Floor and lower walls of the module that carries a walking robot's main suction cup. Origin on the cup's axis, z above the glass.

- Cup hub: 43 mm, moving up and down through the floor; raised, its parts reach z = 22.1 up to 17 mm from the axis, 19.6 up to 32 mm and 17 up to 45 mm.
- Two 6 mm guide rods at x = ±35 end at z = 23.5. A plate at z = 27.2 holds them, with screws at (±35, ±15). Right under it each rod has a clip, 11 mm across and 0.7 mm thick.
- Lift motor: (-53.5, -36) and (-19.5, -36), z = 59, up to 250 N.
- Drive bracket: (52.5, -40.5), (±52.5, 38), (-52.5, -19), z = 58.5.
- Guide shoes: (±64.5, ±39.5), screwed down through the cover, whose underside there is at z = 63.8.
- Pump: (-50.7, -3), (-50.7, 23), z = 34. Valve: (-6.5, -39.5), (26.5, -39.5), z = 34. Board: x = 46.3 and 73.7, y = ±25.7, z = 33.
- Cover: rim at z = 54, 162 x 100 mm.
- Two side posts stand at z = 27.2, screws at (±105, ±29.7), feet out to x = ±119.5. They get knocked, and a keypad's lead runs from each into the box, at y = 20 on the +x side and y = -20 on the other; its plug needs 8 x 5.6 mm.
- Outdoors; 1,500 a year.

So many supports at different heights call for a moulding, and the sun for ASA. The floor lies at z = 25, about 3 mm above the raised cup's parts, and is 2.2 mm thick. Under it the rods' pockets reach down to z = 21.2 and the plate's screw bosses to 19.2; the raised cup is lower there, and they clear it by 1.6 mm or more.

The lift, bracket and guide shoes stand on bosses over 30 mm tall. Solid ones would sink and warp, so they are cored from below to walls of about 1.8 mm, with 9 mm left for the screw. The lift's 250 N runs along its bosses and would bow the floor under them, and the bracket holds the rods, whose side force would bend bosses that tall. Ribs up to z = 48 tie the lift's bosses and three of the bracket's to the nearest outer walls.

The rods and their clips lie loose in pockets of the floor, because the metal plate above locates them. Two pegs place that plate.

The floor runs out on both sides as tongues under the posts. Ribs up to 6 mm deep start near the hub and carry a knock on a post into the box. A lip 1.8 mm high stands up inside the cover and keeps dust out. Side slides form the ways for the posts' leads.

The part in build123d (millimetres):

```python
"""Middle base."""

import math
from build123d import *

WALL = 2.2
DRAFT = 1.0
FINE_DRAFT = 0.6  # on guides, ribs and bores
PILOT = 2.3  # hole for a 2.9 thread-forming screw
CLEAR = 3.4  # hole that passes a 2.9 or M3 screw
BOSS_D = 6.0
TOWER_D = 7.0  # tall bosses, cored from below
TOWER_GRIP = 9.0
TOWER_WALL = 1.8
STAY_TOP = 48  # ribs that brace them
LIP_H, LIP_IN = 1.8, 1.2  # a lip on each lower housing stands up inside its cover
RACK_X = 64.5
SLIDER_SCREW_Y = 39.5
BRACKET_LOW = 58.5
MIDDLE_BRACKET_SCREWS = [(52.5, -15.5), (52.5, 63), (-52.5, 63), (-52.5, 6)]
HEAD_W = 81
RIM = 54
SHOULDER = 66
LIFT_EAR = 17
PUMP_Z = 42
PUMP_EARS = [(15.6, 9), (15.6, 35)]
VALVE_EAR = 16.5
MIDDLE_L = 50
FLOOR = 25
FOOT_X = 119.5
FOOT_L = 33
POST_SCREWS = [(105, -29.7), (105, 29.7)]
TONGUE_RIBS, TONGUE_RIB_H = ((30, 8), (27, 15), (22, 25.5)), 6
LEAD_WAY_Y, LEAD_WAY_W, LEAD_WAY_H = 20, 8, 5.6  # passes a keypad's plug
MIDDLE_MOTOR_Y = -25
MIDDLE_PUMP, MIDDLE_VALVE, MAIN_LIFT = (-66.3, -12), (10, -39.5, 29), (-36.5, -36)
MAIN_LIFT_Z = 59
ROD_X = 35
ROD_D = 6
ROD_LOW = 23.5
ROD_FLOAT = 0.5
ROD_CLIP_D = 11
ROD_CLIP_T = 0.7
ROD_PLATE_SCREWS, ROD_PLATE_PEGS = [(x, y) for x in (-ROD_X, ROD_X) for y in (-15, 15)], [(25, -20), (-25, 20)]
ROD_PLATE_PEG_D = 4
MAIN_BOARD_X = 60
MAIN_BOARD_Z = 33
MAIN_BOARD_HOLES = [(x, y) for x in (-13.7, 13.7) for y in (-25.7, 25.7)]
HUB_D = 43
CUT = Mode.SUBTRACT
SIDES = (1, -1)


def tan(degrees):
    return math.tan(math.radians(degrees))


def outline(points):
    """The face inside corners (x, y) or (x, y, radius), listed anticlockwise."""
    corners = []
    for before, here, after in zip(points[-1:] + points[:-1], points, points[1:] + points[:1]):
        at, radius = Vector(*here[:2]), here[2] if len(here) > 2 else 0
        a, b = ((Vector(*p[:2]) - at).normalized() for p in (before, after))
        half = math.radians(a.get_angle(b)) / 2
        run, rise = radius / math.tan(half), radius / math.sin(half) - radius
        corners.append((at + a * run, at + (a + b).normalized() * rise, at + b * run) if radius else (at,))
    edges = []
    for corner, following in zip(corners, corners[1:] + corners[:1]):
        edges += [Edge.make_three_point_arc(*corner)] if len(corner) == 3 else []
        edges += [Edge.make_line(corner[-1], following[0])] if (corner[-1] - following[0]).length > 1e-6 else []
    return Face(Wire(edges))


def both_sides(half):
    """An outline that is symmetric about x = 0, from its right half."""
    return half + [(-p[0], *p[1:]) for p in half[::-1] if p[0]]


def oblong(x, y, wide, long, radius=0):
    return [(x + i * wide / 2, y + j * long / 2, radius) for i, j in ((1, -1), (1, 1), (-1, 1), (-1, -1))]


def inset(points, by):
    """The same outline, moved inward."""
    moved = []
    for before, here, after in zip(points[-1:] + points[:-1], points, points[1:] + points[:1]):
        a, b = ((Vector(*q[:2]) - Vector(*p[:2])).normalized() for p, q in ((before, here), (here, after)))
        at = Vector(*here[:2]) + Vector(-a.Y - b.Y, a.X + b.X) * (by / (1 + a.dot(b)))
        radius = here[2] if len(here) > 2 else 0
        moved.append((at.X, at.Y, radius and max(radius - math.copysign(1, a.cross(b).Z) * by, 1)))
    return moved


def prism(points, start, end, draft=DRAFT):
    """The outline at height start, drawn to height end; it narrows on the way by the draft."""
    solid = Solid.extrude(outline(points).moved(Pos(0, 0, start)), (0, 0, end - start))
    sides = [face for face in solid.faces() if abs(face.normal_at().Z) < 0.5]
    return solid.draft(sides, Plane((0, 0, start), z_dir=(0, 0, end - start)), draft) if draft else solid


def along_y(section, start, end):
    """A section of corners (x, z), drawn along y."""
    return Solid.extrude(Plane.XZ.offset(-start) * outline(section), (0, end - start, 0))


def along_x(section, start, end):
    """A section of corners (y, z), drawn along x."""
    return Solid.extrude(Plane.YZ.offset(start) * outline(section), (end - start, 0, 0))


def peg(at, d, start, end, draft=FINE_DRAFT):
    """A round boss or hole, d across at height start; it narrows toward end by the draft."""
    plane, long = Plane((*at, start), z_dir=(0, 0, end - start)), abs(end - start)
    return Solid.make_cone(d / 2, d / 2 - long * tan(draft), long, plane) if draft else Solid.make_cylinder(d / 2, long, plane)


def tower(at, floor, top):
    return peg(at, TOWER_D, top, floor, -DRAFT)


def tower_core(at, floor, top):
    return peg(at, TOWER_D + 2 * TOWER_GRIP * tan(DRAFT) - 2 * TOWER_WALL, top - TOWER_GRIP, floor - 1, -DRAFT)


def stay(a, b, low, top):
    """A rib from one point (x, y) to another."""
    along = Vector(b) - Vector(a)
    return Pos(*a) * Rot(0, 0, math.degrees(math.atan2(along.Y, along.X))) * prism(oblong(along.length / 2, 0, along.length, 2), low, top, FINE_DRAFT)


def pilot(at, mouth, end):
    return peg(at, PILOT + 0.05, mouth, end)


def rim_lip(plan):
    return prism(inset(plan, LIP_IN), RIM, RIM + LIP_H, 3) - prism(inset(plan, WALL), RIM, RIM + LIP_H, -3)


def shifted(points, x, y):
    return [(p[0] + x, p[1] + y, *p[2:]) for p in points]


RODS = [(side * ROD_X, 0) for side in SIDES]


def slider_screws(middle):
    return [(side * RACK_X, middle + end * SLIDER_SCREW_Y) for side in SIDES for end in SIDES]


def pump_screws(at):
    return shifted(PUMP_EARS, *at)


PUMP_FOOT = PUMP_Z - 8
MIDDLE_PLAN = oblong(0, 0, 2 * HEAD_W, 2 * MIDDLE_L, 6)
MAIN_LIFT_SCREWS = [(MAIN_LIFT[0] + side * LIFT_EAR, MAIN_LIFT[1]) for side in SIDES]
MIDDLE_VALVE_SCREWS = [(MIDDLE_VALVE[0] + end * VALVE_EAR, MIDDLE_VALVE[1]) for end in SIDES]
BOSS_LOW = FLOOR - TONGUE_RIB_H


def both_posts(points):
    return points + [(-x, -y) for x, y in points]


def middle_towers():
    tall = [(at, FLOOR, SHOULDER - WALL) for at in slider_screws(0)]
    tall += [(at, FLOOR, BRACKET_LOW) for at in shifted(MIDDLE_BRACKET_SCREWS, 0, MIDDLE_MOTOR_Y)]
    return tall + [(at, FLOOR, MAIN_LIFT_Z) for at in MAIN_LIFT_SCREWS]


def base_body():
    with BuildPart() as body:
        add(prism(inset(MIDDLE_PLAN, -0.5), FLOOR, RIM))
        add(prism(oblong(0, 0, 2 * FOOT_X, 2 * FOOT_L, 6), FLOOR, FLOOR + WALL))  # tongues under the side posts
        add([peg(at, ROD_D + 5, FLOOR, ROD_LOW - 2.3) for at in RODS] + [peg(at, BOSS_D, FLOOR, BOSS_LOW + 0.2) for at in ROD_PLATE_SCREWS])
        for x, y in TONGUE_RIBS:  # they start at x and carry a knock on a post
            rib = both_sides([(x, FLOOR + 0.5), (58, FLOOR - TONGUE_RIB_H), (HEAD_W + 8, FLOOR - TONGUE_RIB_H), (FOOT_X - 3, FLOOR - 1), (FOOT_X - 2, FLOOR + 1)])
            add([along_y(rib, -FOOT_L, FOOT_L) & prism(oblong(0, end * y, 2 * FOOT_X, 1.8), FLOOR + 1, 0, FINE_DRAFT) for end in SIDES])
    return body.part


def lead_way(start, end, low):
    """For the lead of the right-hand keypad, from its post into the base."""
    top, half = FLOOR + WALL + 1 + LEAD_WAY_H, LEAD_WAY_W / 2
    return along_x(shifted(both_sides([(half + 0.2, low), (half, top, 0.8)]), LEAD_WAY_Y, 0), start, end)


floor, end = FLOOR + WALL, MIDDLE_L - 1
low = [(at, PUMP_FOOT) for at in pump_screws(MIDDLE_PUMP)] + [(at, MIDDLE_VALVE[2] + 5) for at in MIDDLE_VALVE_SCREWS]
low += [(at, MAIN_BOARD_Z) for at in shifted(MAIN_BOARD_HOLES, MAIN_BOARD_X, 0)]
braced = MAIN_LIFT_SCREWS + shifted(MIDDLE_BRACKET_SCREWS[:3], 0, MIDDLE_MOTOR_Y)
stays = [((x, y), (x, math.copysign(end, y))) for x, y in braced] + [(MAIN_LIFT_SCREWS[1], (1 - HEAD_W, MAIN_LIFT[1]))]
with BuildPart() as base:
    add(base_body())
    add(prism(inset(MIDDLE_PLAN, WALL), RIM, floor, FINE_DRAFT), mode=CUT)
    add([rim_lip(MIDDLE_PLAN)] + [tower(*t) for t in middle_towers()])
    add([stay(*ends, FLOOR + 1, STAY_TOP) for ends in stays])  # they lead the lift's force and the rods' into the walls
    add([tower_core(*t) for t in middle_towers()], mode=CUT)
    add([peg(at, BOSS_D, top, FLOOR + 1, -FINE_DRAFT) for at, top in low] + [peg(at, ROD_PLATE_PEG_D, floor, floor + 3) for at in ROD_PLATE_PEGS])
    add([peg((0, 0), HUB_D + 1, FLOOR, floor, 0)] + [peg(at, CLEAR, FLOOR, floor, 0) for at in both_posts(POST_SCREWS)], mode=CUT)
    add([pilot(at, top, top - TOWER_GRIP) for at, _, top in middle_towers()] + [pilot(at, top, FLOOR + 1) for at, top in low], mode=CUT)
    add([pilot(at, floor, BOSS_LOW + 1.4) for at in ROD_PLATE_SCREWS], mode=CUT)
    for d, end in ((ROD_CLIP_D, floor - ROD_CLIP_T - 0.1), (ROD_D, ROD_LOW - 0.5)):  # the rods and their clips lie loose in the floor
        add([peg(at, d + 2 * ROD_FLOAT + 0.2, floor, end) for at in RODS], mode=CUT)
    add([lead_way(HEAD_W - 4, HEAD_W + 2, floor + 1).rotate(Axis.Z, turn) for turn in (0, 180)], mode=CUT)

result = base.part
```
